Inside a mast runs a trolley, and behind the mast hangs a film carriage. A steel blade, 6.35 mm thick and 190 high, reaches from the trolley through a slot in the mast and ends 7.5 mm behind the mast's cover strips. Your part joins the blade's end to the carriage, and the carriage must come off for service and go back in line.

Datum is the middle of the blade's end. The carriage's back is 4.8 mm sheet. It has holes for M10 screws 24 to each side, 75 above and 75 below, and holes for 8 mm dowels at 24 left, 40 below and at 24 right, 40 above. A cable duct begins 109 above the datum.

The worst load is a caught fall: 4 kN downward, acting 100 mm behind the carriage's back and 100 to the left. Yearly need: 150.

A caught fall pulls 4 kN at 100 mm, or 400 Nm, which the upper screws take over the 150 mm to the lower ones: 2.7 kN, 1.33 kN each. The piece between blade and carriage can then be a flat plate, laser-cut from S235 so that it welds to the blade.

It is 12.7 mm thick, because the carriage is screwed on from behind and the M10 threads are in the plate itself. Each screw pulls about 21 mm beside the blade. Over 50 mm of the plate's height that bends it with 21 MPa.

The plate is 90 by 200 mm. It covers the blade's 190 with 5 mm over at each end for the weld, and stays 9 mm below the cable duct.

Two 8 mm dowels, pressed in, bring the carriage back in line. Each carries 2 kN of the load and 4.3 kN from its 400 Nm of twist, over the 93 mm between them. The lower one sees 5.6 kN together, or 111 MPa in shear. Zinc plated after welding.

The part in build123d (millimetres):

```python
"""Trolley spine.

Drawn lying flat: x runs to the right, y up, and z from the blade's end toward the carriage. The datum, the middle of the blade's end, is at (0, 395, 0).
"""

from build123d import *

T13 = 12.7
BLADE_Z = (300, 490)
SPINE_HALF = 45
CARRIAGE_BOLTS = [(y, z) for y in (-24, 24) for z in (320, 470)]
SPINE_DOWEL, SPINE_DOWELS = (8, 16), [(-24, 355), (24, 435)]


def outline(*corners, on=Plane.XY, soften=fillet):
    """A polygon; a third number rounds that corner."""
    with BuildSketch() as s:
        with BuildLine():
            Polyline(*[c[:2] for c in corners], close=True)
        make_face()
        for c in corners:
            if len(c) == 3:
                soften(s.vertices().sort_by_distance((*c[:2], 0))[0], c[2])
    face = s.face()
    return on * (face if face.normal_at().Z > 0 else -face)


def holes(d, spots, on=Plane.XY, depth=None):
    """Holes in the piece that is being built."""
    with Locations(*[on.location * Pos(*spot) for spot in spots]):
        Hole(d / 2, depth)


low, high, half = BLADE_Z[0] - 5, BLADE_Z[1] + 5, SPINE_HALF
with BuildPart() as p:
    extrude(outline((-half, low, 8), (half, low, 8), (half, high, 8), (-half, high, 8)), T13)
    holes(10, CARRIAGE_BOLTS)
    holes(SPINE_DOWEL[0], SPINE_DOWELS)

result = p.part
```
